On top of a hand plane's blade lies a plate that curls the shaving, stiffens the edge and passes on the depth setting. Design that plate.

Datum: the cutting edge, measuring up the blade and above its upper face. The blade is 50 mm wide. The plate must touch it about 1 mm behind the edge, with no gap for shavings.

- At 11.4 mm a clamp's nose presses with 350 N, on a crest 6.6 mm high.
- At 60 mm stands a clamp screw with a 7.1 mm shank. Its 10 mm head must pass through; the blade slides 2.3 mm down and 1.9 mm up past it, and swings up to 2.1° either way about a point near 45 mm.
- At 78 mm a 5/16-18 screw comes up from below, through the blade's slot, to hold the plate.
- At 95.5 mm a rounded nose, 4 mm long and 6 mm wide, drives the plate with 210 N. It turns on a pin, with 0.1 mm of play in its 6 mm long bore.
- At 108.5 mm a cam presses with 350 N.

Resin and damp. 20,000 a year.

The plate is stamped from C45 strip, 1.9 mm thick and as wide as the blade. It ends at 122 mm, beyond the cam. Polish lets shavings slide, and oil keeps off rust.

Near the edge it rises into a hump whose crest takes the clamp's nose, then drops at 45° to the lip. The lip touches 1.1 mm behind the edge. Its underside is ground back by 10°, so only the front corner bears and no shaving can get beneath it. Were the lip level with the plate's flat, the screw alone wouldn't press it down, and a stamping error could leave a gap until the clamp shuts. So hump and lip are set 2° further down from the hump's foot, which puts the lip 1 mm below the flat while the plate is free, as the program draws it. The screw springs the lip against the blade, and the clamp adds its force. That lifts the crest from 5.9 mm to about the 6.6 mm that the clamp needs.

A thread in 1.9 mm strip would hold barely more than one turn. A collar drawn up by another 1.9 mm gives 2.7 turns, at the price of only 0.95 mm of steel beside the thread.

An opening of 18 x 12 mm passes the clamp screw's head and leaves the shank room for the blade's travel. The driving nose works in a window 4.15 mm long, with 0.15 mm of play, and 11 mm wide, since the blade's swing shifts it 1.9 mm either way. At full swing the nose's width takes up 0.22 mm of the window's length, 0.07 mm more than the play. The nose has to follow by 0.7°, and the play on its pin allows 0.95°.

CAD program (OpenSCAD, mm):

```openscad
// Chipbreaker.

$fn = 96;
eps = 0.01;

BREAKER_THREAD = [7.94, 1.411]; // 5/16-18
IRON_W = 50;
BREAKER_L = 122;
BREAKER_T = 1.9;
BREAKER_SHOULDER = 91;
BREAKER = [[BREAKER_SHOULDER, IRON_W / 2, 30], [BREAKER_L - 3, 19, 5], [BREAKER_L, 9, 20]]; // x, y, radius
HUMP_X = 11.4;
HUMP_TOP = 6.6;
HUMP_R = 8;
HUMP_RISE = 15;
LIP_ANGLE = 45;
// degrees: undercut, and set down from the hump's foot; the sizes above are for the lip pressed level with the flat
LIP_RELIEF = 10;
LIP_SET = 2;
R_IN = HUMP_R - BREAKER_T / 2;
R_OUT = HUMP_R + BREAKER_T / 2;
HUMP = [HUMP_X, HUMP_TOP - R_OUT]; // centre of the hump's bend
FOOT_Z = BREAKER_T / 2 + HUMP_R;
FOOT = [HUMP_X + (2 * HUMP_R - (FOOT_Z - HUMP[1]) * cos(HUMP_RISE)) / sin(HUMP_RISE), FOOT_Z];
LIP_X = HUMP_X - (R_OUT + HUMP[1] * cos(LIP_ANGLE)) / sin(LIP_ANGLE);
BREAKER_SCREW_X = 78;
BREAKER_COLLAR = 1.9; // a drawn collar gives the screw 2.7 turns
WINDOW_X = 95.5;
WINDOW_L = 4.15;
WINDOW = [[WINDOW_X - WINDOW_L / 2, 5.5, 1], [WINDOW_X + WINDOW_L / 2, 5.5, 1]]; // for the driving nose
CLEAR = [[50, 6, 4], [68, 6, 4]]; // passes the clamp screw's head

// angles at which the bends start, pass their middle and end
RISE = 90 - HUMP_RISE;
CREST = 90 + (LIP_ANGLE - HUMP_RISE) / 2;
LIP = 90 + LIP_ANGLE;
FOOT_MID = 270 - HUMP_RISE / 2;
FOOT_END = 270 - HUMP_RISE;

function both_sides(half) = concat(
    half,
    [for (i = [len(half) - 1 : -1 : 0]) [half[i][0], -half[i][1], half[i][2]]]
);

// A point of hump or lip on the free plate, turned down about the hump's foot.
function set_down(x, z) = [
    FOOT[0] + (x - FOOT[0]) * cos(LIP_SET) - z * sin(LIP_SET),
    (x - FOOT[0]) * sin(LIP_SET) + z * cos(LIP_SET)
];

// A point on a bend of the free plate.
function polar(centre, radius, angle) =
    set_down(centre[0] + radius * cos(angle), centre[1] + radius * sin(angle));

// Points of the arc from a through m to b, less than half a turn.
function arc(a, m, b) =
    let (
        p = m - a,
        q = b - a,
        centre = a + [q[1] * (p * p) - p[1] * (q * q), p[0] * (q * q) - q[0] * (p * p)] / (2 * cross(p, q)),
        radius = norm(a - centre),
        start = atan2(a[1] - centre[1], a[0] - centre[0]),
        end = atan2(b[1] - centre[1], b[0] - centre[0]),
        sweep = (end - start + 540) % 360 - 180,
        steps = ceil($fn / 4)
    )
    [
        a,
        for (i = [1 : steps - 1])
            centre + radius * [cos(start + sweep * i / steps), sin(start + sweep * i / steps)],
        b
    ];

// Points that round the corner p, between its neighbours a and b, to radius r.
function rounded(a, p, b, r) =
    let (
        u = (a - p) / norm(a - p),
        v = (b - p) / norm(b - p),
        half = acos(u * v) / 2,
        inward = (u + v) / norm(u + v)
    )
    arc(p + u * r / tan(half), p + inward * (r / sin(half) - r), p + v * r / tan(half));

// A polygon over the corners [x, y, radius], each rounded to its own radius.
module outline(corners) {
    n = len(corners);
    xy = [for (c = corners) [c[0], c[1]]];
    polygon([
        for (i = [0 : n - 1])
            each corners[i][2] > 0
                ? rounded(xy[(i + n - 1) % n], xy[i], xy[(i + 1) % n], corners[i][2])
                : [xy[i]]
    ]);
}

// The bent plate from the side, x along and y up.
module section() {
    difference() {
        polygon(concat(
            [[BREAKER_L + eps, 0]],
            arc([FOOT[0], 0], polar(FOOT, R_OUT, FOOT_MID), polar(FOOT, R_OUT, FOOT_END)),
            arc(polar(HUMP, R_IN, RISE), polar(HUMP, R_IN, CREST), polar(HUMP, R_IN, LIP)),
            [set_down(LIP_X + BREAKER_T / sin(LIP_ANGLE), 0), set_down(LIP_X, 0)],
            arc(polar(HUMP, R_OUT, LIP), polar(HUMP, R_OUT, CREST), polar(HUMP, R_OUT, RISE)),
            arc(polar(FOOT, R_IN, FOOT_END), polar(FOOT, R_IN, FOOT_MID), [FOOT[0], BREAKER_T]),
            [[BREAKER_L + eps, BREAKER_T]]
        ));

        // undercut
        translate(set_down(LIP_X, 0))
            rotate(LIP_SET + LIP_RELIEF)
                translate([-HUMP_X / 2, -BREAKER_T])
                    square([HUMP_X, BREAKER_T]);
    }
}

module plate() {
    intersection() {
        rotate([90, 0, 0])
            linear_extrude(height = IRON_W + 2 * eps, center = true)
                section();

        // the outline reaches below the free lip
        linear_extrude(height = 2 * HUMP_TOP, center = true)
            difference() {
                outline(both_sides(concat([[0, IRON_W / 2, 0]], BREAKER)));
                for (hole = [CLEAR, WINDOW])
                    outline(both_sides(hole));
            }
    }
}

module breaker() {
    difference() {
        union() {
            plate();

            // drawn and tapped collar
            translate([BREAKER_SCREW_X, 0, BREAKER_T - eps])
                cylinder(d = BREAKER_THREAD[0] + BREAKER_T, h = BREAKER_COLLAR + eps);
        }

        // bore
        translate([BREAKER_SCREW_X, 0, -eps])
            cylinder(d = BREAKER_THREAD[0], h = HUMP_TOP + eps);
    }
}

breaker();
```
